A hand lever sets a mower's cutting height by turning a 12.6 mm cross shaft. The part designed here holds the lever at the chosen height. All sizes are from the shaft's axis.

- Ten positions, 10° apart, from 5° ahead of upright to 85° behind it.
- The lever carries a 6 mm pull-out pin at 74 mm radius. The pin also passes through a 19 mm wide bracket on the lever, which sweeps over the part between 85.5 and 88.9 mm radius.
- The lever must not travel past either end position, even with 250 N at the hand, 239 mm out.
- The frame rail alongside is 31.75 mm high, with its top 11.1 mm below the axis. The lever's inner face runs 6.3 mm outside the rail's outer face.
- A bump puts 840 N on the pin.
- Outdoor use; 100 a year.

The job is a row of accurate holes and two stops in one plane, so the sector is a single laser cut in S235, welded to the rail's outer face. At 4.76 mm thick it leaves about 1.5 mm to the lever.

The ten holes are 7 mm, which lets a 6 mm pin enter when the lever is slightly off. At 74 mm radius they leave 5.9 mm of steel between neighbours and 6.5 mm to the rim at 84 mm. The pin's 840 N bears at 840 / (6 × 4.76) = 29 MPa.

The rim stays 1.5 mm inside the lever's bracket. At each end a 7 mm wide horn rises 5.5 mm above the rim into the bracket's path. Its flank is set half a bracket's width past the last hole, so the lever stops with pin and hole in line.

The foot laps 16 mm down the rail for its weld. A 14.6 mm hole clears the shaft.

The part in CadQuery (millimetres):

```python
"""Sector. Ten heights; the horn at each end stops the lever's clevis."""

import math

import cadquery as cq

FLAT = 4.76
FRAME_TOP = 277
LIFT_D = 12.6
SHAFT_TUBE_D = 22.225
LIFT_Z = FRAME_TOP + SHAFT_TUBE_D / 2
SECTOR_R = 84
LATCH_R = 74
NOTCH_HOLE = 7
NOTCHES, NOTCH_STEP, FIRST_NOTCH = 10, 10, -5
LAST_NOTCH = FIRST_NOTCH + (NOTCHES - 1) * NOTCH_STEP
LEVER_W = 19.05


def horn(angle, side):
    """Corners of a horn, from the rim beside the lever round to its outer foot."""
    a = math.radians(angle)

    def beside(across, r):
        x = side * (LEVER_W / 2 + across)
        return (x * math.cos(a) + r * math.sin(a), r * math.cos(a) - x * math.sin(a))

    rim = math.sqrt(SECTOR_R**2 - (LEVER_W / 2) ** 2)
    return [beside(0, rim), beside(0, SECTOR_R + 5), beside(7, SECTOR_R + 4), beside(7, SECTOR_R - 8)]


foot = FRAME_TOP - 16 - LIFT_Z
front, rear = horn(FIRST_NOTCH, -1), horn(LAST_NOTCH, 1)
middle = math.radians(90 - (FIRST_NOTCH + LAST_NOTCH) / 2)

sector = (
    cq.Workplane("XY")
    .workplane(offset=-FLAT / 2)
    .moveTo(*front[0])
    .threePointArc((SECTOR_R * math.cos(middle), SECTOR_R * math.sin(middle)), rear[0])
    .polyline(
        rear[1:] + [(rear[3][0] - 12, foot), (-15, foot), (-15, 0)] + front[:0:-1],
        includeCurrent=True,
    )
    .close()
    .pushPoints([(0, 0)])
    .circle(LIFT_D / 2 + 1)
    .polarArray(LATCH_R, 90 - LAST_NOTCH, LAST_NOTCH - FIRST_NOTCH, NOTCHES)
    .circle(NOTCH_HOLE / 2)
    .extrude(FLAT)
)
# the two corners of the foot
sector = sector.edges("|Z").edges("<Y").edges("<X").fillet(4)
sector = sector.edges("|Z").edges("<Y").edges(">X").fillet(6)

result = sector
```
